Index and ring finger of a prosthetic hand end in a hard core for a soft silicone fingertip. The part also shows on the finger's back, where the wearer wants a nail to pick up small things.

From the middle joint's axis, x towards the fingertip and z towards the finger's back:

- Metal tang that carries it: x 7 to 17, z -3 to 1, 5 mm wide. Its root towards the joint is taller, reaching the joint's eye, which is 10 mm wide and 4 mm in radius. Below the eye an equally wide ear holds a pin: centre x 3.5, z -5, radius 2.3 mm.
- Fingertip overall: ends at x = 38, about 14 mm wide, curving down towards the palm.
- Silicone is moulded directly onto the part over front and flanks, from x = 7. It must not peel off.
- 20 N on the pad at x = 30.
- Sweat and splashes. Needed: 300 a year.

The shape is all curves around a pocket, at 300 a year, so I sinter it in PA12. It also has to stand the heat and pressure of moulding the silicone on, which solid PA12 with few hollows does.

A pocket open towards the joint takes the tang with 0.25 mm all round for glue. Around it runs a spine 8.6 mm wide, which leaves 1.5 mm of wall each side and room for silicone on both flanks. At the tang's end the load gives 20 x 13 = 260 N·mm, only a few MPa in a section about 10 mm high.

Along the back the spine stays bare and stands 0.3 mm above the silicone. Over the last 15 mm it spreads to the finger's full width as the nail. Below the nail a nose reaches into the pad and backs it.

Silicone holds poorly on nylon even with primer. Three 2 mm cross holes therefore join the pad's two flanks through the part.

The model, in build123d:

```python
"""Medium tip."""

import math
from bisect import bisect
from functools import cache
from itertools import accumulate
from build123d import *

VALLEY_W = 4.4
MIDDLE_Y = 10
FINGER_PITCH = 21.4
TIP_LENGTH = {"short": 34, "medium": 38, "long": 44}
PRINT_GAP = 0.25
TANG, STRIP_W = (7, 17, -3, 1, 5), 8.6  # tang: x from, to; z from, to; width
NAIL_LENGTH = 15
ROOT_KEY, END_KEYS, KEY_D = (9, 3.2), ((-14.5, -5), (-7.5, -7.8)), 2
SIDE = Rot(90, 0, 0)


def section(x, y0, y1, z0, z1, above, below, mid, valley=0, count=12):
    """The outline across x: two half superellipses; valley would dip the upper one, and is 0 in this part."""
    y, half, edges = (y0 + y1) / 2, (y1 - y0) / 2, []
    for high, power in ((z1 - mid, above), (z0 - mid, below)):
        turns = [k * math.pi / 400 for k in range(401)]
        rise = [abs(math.sin(t)) ** (2 / power) if 0 < k < 400 else 0 for k, t in enumerate(turns)]
        fine = [complex(y + half * math.copysign(abs(math.cos(t)) ** (2 / power), math.cos(t)), mid + high * r) for t, r in zip(turns, rise)]
        run = [0, *accumulate(abs(b - a) for a, b in zip(fine, fine[1:]))]
        spots = [(bisect(run, s := run[-1] * k / count) - 1, s) for k in range(1, count)]
        points = [fine[0], *(fine[i] + (fine[i + 1] - fine[i]) * (s - run[i]) / (run[i + 1] - run[i]) for i, s in spots), fine[-1]]
        dips = [valley * (high > 0) * sum(math.exp(-((p.real - MIDDLE_Y - k * FINGER_PITCH) / VALLEY_W) ** 2) for k in (0.5, -0.5, -1.5)) for p in points]
        dips[0] = dips[-1] = 0
        ways = [Vector(0, 0, math.copysign(run[-1] / count, way * high)) for way in (1, -1)]
        edges.append(Edge.make_spline([Vector(x, p.real, p.imag - d) for p, d in zip(points, dips)], ways, parameters=list(range(count + 1)), scale=False))
    return Wire(edges)


def even(rows, count):
    """Rows at even steps, on curves that pass through the given ones and never overshoot them."""
    steps = [math.hypot(b[0] - a[0], max(abs(v - u) for u, v in zip(a[1:5], b[1:5]))) for a, b in zip(rows, rows[1:])]
    rates = [[(v - u) / h for u, v in zip(a, b)] for a, b, h in zip(rows, rows[1:], steps)]
    slopes = [rates[0], *([2 * p * q / (p + q) if p * q > 0 else 0 for p, q in zip(a, b)] for a, b in zip(rates, rates[1:])), rates[-1]]
    out = []
    for i in range(count):
        s, k = i * sum(steps) / (count - 1), 0
        while k < len(steps) - 1 and s > steps[k]:
            s, k = s - steps[k], k + 1
        t, h = s / steps[k], steps[k]
        out.append([(1 + 2 * t) * (1 - t) ** 2 * a + t * (1 - t) ** 2 * h * p + t * t * (3 - 2 * t) * b + t * t * (t - 1) * h * q
                    for a, b, p, q in zip(rows[k], rows[k + 1], slopes[k], slopes[k + 1])])
    return out


DOME = [(math.cos(math.radians(a)), math.sin(math.radians(a))) for a in range(12, 85, 12)]  # share of the width, share of the depth


@cache
def skin(rows, wall=0, top=None, dome=0, past=0, steps=20, count=12):
    """A smooth solid along x, wall inside the rows (top: on their upper side); dome rounds its far end, past lengthens both ends."""
    inset = []
    for k, r in enumerate(rows):
        a, b = rows[max(k - 1, 0)], rows[min(k + 1, len(rows) - 1)]
        walls = zip(range(1, 5), (wall, -wall, wall, -(top or wall)))
        inset.append([r[0], *(r[i] + w * math.hypot(1, (b[i] - a[i]) / (b[0] - a[0])) for i, w in walls), *r[5:]])
    inset[0][0] -= past
    if dome:
        x, y0, y1, z0, z1, above, below, mid = inset[-1]
        inset += [[x + (dome - wall) * d, y0 * f, y1 * f, mid + (z0 - mid) * f, mid + (z1 - mid) * f, above, below, mid] for f, d in DOME]
    else:
        inset[-1][0] += past
    return Solid.make_loft([section(*r, count=count) for r in even(inset, steps)])


def tip_skin(length, wall=0):
    rows = ((0, -6.4, 6.4, -7, 5.5, 3.4, 2.4, -1), (8, -6.9, 6.9, -7.8, 5.4, 3, 2.4, -1.2), (length - 20, -6.9, 6.9, -9.2, 4, 2.8, 2.4, -2.5),
            (length - 14, -7.1, 7.1, -11.8, 2, 2.5, 2.3, -4.8), (length - 8, -7.1, 7.1, -14, -0.8, 2.3, 2.2, -8))
    return skin(rows, wall, dome=8, steps=26)


def rod(at, along, d, length, mode=Mode.ADD):
    add(Solid.make_cylinder(d / 2, length, Plane(at, z_dir=along)), mode=mode)


def bore(at, along, d, depth):
    rod(at, along, d, depth, Mode.SUBTRACT)


def prism(sketch, z0, z1):
    return Pos(0, 0, z0) * Solid.extrude(sketch.face(), (0, 0, z1 - z0))


def polygon(*corners):
    """A sketch through corners (x, y) or (x, y, radius)."""
    with BuildSketch() as sketch:
        with BuildLine():
            Polyline(*[c[:2] for c in corners], close=True)
        make_face()
        for x, y, r in (c for c in corners if len(c) > 2):
            fillet(sketch.vertices().sort_by_distance((x, y, 0))[0], r)
    return sketch.sketch


Y = (0, 1, 0)


def tip_spine(length):
    """The hard part of a tip: a bare strip along its back that spreads into the nail, and a nose inside the pad."""
    x0, nail = TANG[0] - 0.8, length - NAIL_LENGTH
    flank = polygon((1.2, 10), (1.2, 4.2), (3, 3.2), (x0, 2), (x0, -3.2), (x0 + 2.4, -5), (nail - 3, -6), (length - 5, -11, 1.5), (length - 4, -5.8), (length - 4, 10))
    cap = polygon((nail - 2, 9), (nail + 0.5, -3.5, 2), (length + 2, -9.5), (length + 2, 9))
    with BuildPart() as spine:
        add(SIDE * prism(flank, -STRIP_W / 2, STRIP_W / 2))
        add(SIDE * prism(cap, -10, 10))
        for x, z in (ROOT_KEY, *((length + x, z) for x, z in END_KEYS)):
            bore((x, -10, z), Y, KEY_D, 20)
    return spine.part


length = TIP_LENGTH["medium"]

_, x1, y0, y1, wide = TANG
with BuildPart() as shell:
    add(tip_skin(length, -0.3))
    add(tip_spine(length), mode=Mode.INTERSECT)
    end, low, top, half = x1 + 0.5, y0 - PRINT_GAP, y1 + PRINT_GAP, wide / 2 + PRINT_GAP
    pocket = polygon((4, top), (4, y0 - 3), (6.4, y0 - 3), (8.6, low), (end, low), (end, top))
    add(SIDE * prism(pocket, -half, half), mode=Mode.SUBTRACT)

result = shell.part
```
